This part closes the bearing block of an electric cylinder and carries the coupling housing behind it. Let z = 0 be the block's rear face, positive into the block.

The block is 52 mm square with 4 mm corner radii. In its 26 mm bore a shim, 19.1 to 25.9 mm in diameter, lies on the outer bearing ring with its rear face at z = 2.45. Your part must press on that shim only, and stand 0.05 mm (0.03 to 0.08) off the block until four M4 screws on a 42 mm square pull it shut. The outer rings then carry about 5 kN, plus 1,500 N of thrust.

A lock nut of 18 mm diameter turns on the axis from z = -1 to -9. The housing is 40 mm square, with a 32 mm recess 2 mm deep and four M3 screws on a 24 mm circle, on the square's diagonals, that reach 6 mm into your part. The M4 heads must not stand proud. Quantity: 500 a year.

A plate of 6061-T6, 52 mm square and 8 mm thick, acts as a stiff spring: the screws bend it shut over the 0.05 mm gap, and that clamps the rings.

On the front a ring spigot, 25.98 mm outside, 22 mm inside and 2.5 mm high, bears on the shim. On the back a 31.98 mm register, 2 mm high, centres the housing. A 19 mm hole clears the lock nut. I mill it from flat bar and cut the spigot from a zero in the finished hole, so that both ends stay on axis.

The M3 threads are 7 mm deep and blind. Their circle leaves only 1 mm of wall to the centre hole. I estimate 160 N/mm² there at the nominal gap and 255 at the widest, past the alloy's yield of about 240, so the gap must be held and the part tested. Counterbores 4.5 mm deep sink the M4 heads.

The model, in build123d:

```python
"""Bearing retainer. Here z = 0 is the plate's rear face, 8.05 mm behind the block's until the screws close the gap; z points into the block."""

import math
from build123d import *

SLIP = 0.02  # a spigot is this much under its bore
PITCH = {2.5: 0.45, 3: 0.5, 4: 0.7, 5: 0.8, 6: 1}  # ISO coarse threads
CLEAR = {2.5: 2.9, 3: 3.4, 4: 4.5, 6: 6.6, 12: 12.5}
CBORE_D, CBORE_DEPTH = 7.5, 4.5  # for M4 heads
HOUSING_PCD = 24
REGISTER_D, REGISTER_H = 32, 2  # centres the housing on the retainer
HOUSING_THREAD_L = 7
BARREL_W = 52
BARREL_R = 4
TIE_PITCH = 42
RETAINER_T = 8
RETAINER_SPIGOT_H = 2.5
SHOULDER_D = 22
BEARING_OD = 26
RETAINER_HOLE_D = 19


def corners(width, height):
    return [(i * width / 2, j * height / 2) for i, j in ((1, 1), (-1, 1), (-1, -1), (1, -1))]


def bolt_circle(diameter):
    """Four places on the diagonals."""
    side = diameter * math.cos(math.radians(45))
    return corners(side, side)


TIES = corners(TIE_PITCH, TIE_PITCH)
UP = (Align.CENTER, Align.CENTER, Align.MIN)
DOWN = (Align.CENTER, Align.CENTER, Align.MAX)


def underside(z=0):
    return Plane((0, 0, z), x_dir=(1, 0, 0), z_dir=(0, 0, -1))


def core_depth(size, thread):
    """A blind hole is drilled three pitches deeper than its thread."""
    return thread + 3 * PITCH[size]


def tapped_hole(size, thread):
    """What drill and tap take out of a face at z = 0."""
    core, depth = (size - PITCH[size]) / 2, core_depth(size, thread)
    point = core * math.tan(math.radians(20))
    with BuildPart(mode=Mode.PRIVATE) as hole:
        with BuildSketch(Plane.XZ):
            Polygon((0, 0), (0, -depth - point), (core, -depth), (core, -thread), (size / 2, -thread), (size / 2, 0), align=None)
        revolve(axis=Axis.Z)
    return hole.part


thread = tapped_hole(3, HOUSING_THREAD_L)
with BuildPart() as retainer:
    with BuildSketch():
        RectangleRounded(BARREL_W, BARREL_W, BARREL_R)
    extrude(amount=RETAINER_T)
    Cylinder((BEARING_OD - SLIP) / 2, RETAINER_T + RETAINER_SPIGOT_H, align=UP)  # clamps shim and outer rings
    Cylinder((REGISTER_D - SLIP) / 2, REGISTER_H, align=DOWN)
    Hole(RETAINER_HOLE_D / 2)
    with Locations((0, 0, RETAINER_T)):
        Cylinder(SHOULDER_D / 2, RETAINER_SPIGOT_H, align=UP, mode=Mode.SUBTRACT)
    with Locations(underside()):
        with Locations(*TIES):
            CounterBoreHole(CLEAR[4] / 2, CBORE_D / 2, CBORE_DEPTH)
    with Locations(underside(-REGISTER_H)):
        with Locations(*bolt_circle(HOUSING_PCD)):
            add(thread, mode=Mode.SUBTRACT)

result = retainer.part
```
